Each wheel of a small tracked robot spins on a plain axle and needs something at the axle's end to keep it on.

Requirements, measured inward from the end of the axle:
- The axle is steel, 3 mm in diameter, with a 0.3 mm chamfer and no groove or thread. It is greased.
- The wheel's hub face is at 4.0 mm. Leave it 0.2 mm of play when the part is fully home.
- On one type of wheel that face is the floor of a recess 8.6 mm in diameter and 1 mm deep.
- Stay within 2 mm beyond the axle's end, so as not to stand out past the track.
- Fitted by hand, without tools or glue; it must stay on through side knocks and skidding turns.
- 16,000 a year.

With no groove to catch, the part must grip by friction, and a plain round bore would make the push depend on a few hundredths of a millimetre. So the blind bore is a hexagon of 3.05 mm across flats, whose six flats guide the axle, and three crush ribs do the gripping. Each rib bites 0.1 mm and is 3 mm long. I estimate 60 N to push it home; how well it then holds is to be tested, on a greased axle. The hexagon's corners let the trapped air out.

The bore is 3.8 mm deep. Its floor stops on the axle's end and so sets the 0.2 mm gap. The first 0.8 mm has no ribs, so the cap starts straight.

At 8 mm diameter it enters the recess. It ends 1.2 mm beyond the axle, with a low ring and a dimple on its face. At 16,000 a year it is moulded, in ABS, with 1° of draft outside.

The part in CadQuery (millimetres):

```python
"""Hub cap. z points outward along the axle from the track's centre plane; the axle's end is at z = 5.8."""

import math
import cadquery as cq

DRAFT = 1
SLOPE = math.tan(math.radians(DRAFT))
LEAD_IN = 0.3  # chamfer of shaft ends and bores
TRACK_Y = 44.2  # centre plane of each track
AXLE_L = 100
HUB_FACE = 1.8
EDGE_R = 0.3
HUB_CAP_R, HUB_CAP_TOP, HUB_CAP_GAP = 4, 7, 0.2  # with 0.3 more at each wheel's inner end, the two wheels of an axle have 1 of end play in all
RING_R, RING_H, DIMPLE_R, DIMPLE_DEEP = 2.4, 0.4, 1.2, 0.25
HUB_CAP_BORE_AF, HUB_CAP_GRIP, HUB_CAP_RIB_L = 3.05, 2.8, 3  # six flats guide it, three crush ribs take about 60 N to push on
CRUSH_R = 0.25  # a crush rib's radius
BORE_FLOOR = AXLE_L / 2 - TRACK_Y


def hexagon(across_flats, z=0):
    return cq.Workplane("XY", origin=(0, 0, z)).polygon(6, across_flats / math.cos(math.pi / 6))


def mouth(diameter, z):
    """The lead-in of a bore that opens downward at z."""
    return cq.Workplane(obj=cq.Solid.makeCone(diameter / 2 + LEAD_IN, diameter / 2 - LEAD_IN, 2 * LEAD_IN,
                                              pnt=cq.Vector(0, 0, z)))


def crush_ribs(floor, grip, length):
    """Three ribs along a blind bore; grip is the diameter between their crests."""
    return (cq.Workplane("XY", origin=(0, 0, floor))
            .polarArray(grip / 2 + CRUSH_R, 90, 360, 3)
            .circle(CRUSH_R)
            .extrude(-length))


foot, shoulder = HUB_FACE + HUB_CAP_GAP, HUB_CAP_TOP - RING_H
cap = (
    cq.Workplane("XZ")
    .polyline([(HUB_CAP_R, foot), (HUB_CAP_R - (shoulder - foot) * SLOPE, shoulder), (RING_R, shoulder), (RING_R - 0.1, HUB_CAP_TOP),
               (DIMPLE_R, HUB_CAP_TOP), (DIMPLE_R - 0.1, HUB_CAP_TOP - DIMPLE_DEEP), (0, HUB_CAP_TOP - DIMPLE_DEEP),
               (0, foot)])
    .close()
    .revolve(360, (0, 0, 0), (0, 1, 0))
    .edges("%CIRCLE")
    .edges(cq.selectors.RadiusNthSelector(-2))  # the shoulder's outer edge
    .fillet(EDGE_R)
    .cut(hexagon(HUB_CAP_BORE_AF, foot).extrude(BORE_FLOOR - foot))
    .cut(mouth(HUB_CAP_BORE_AF + LEAD_IN, foot))
    .union(crush_ribs(BORE_FLOOR, HUB_CAP_GRIP, HUB_CAP_RIB_L))
)

result = cap
```
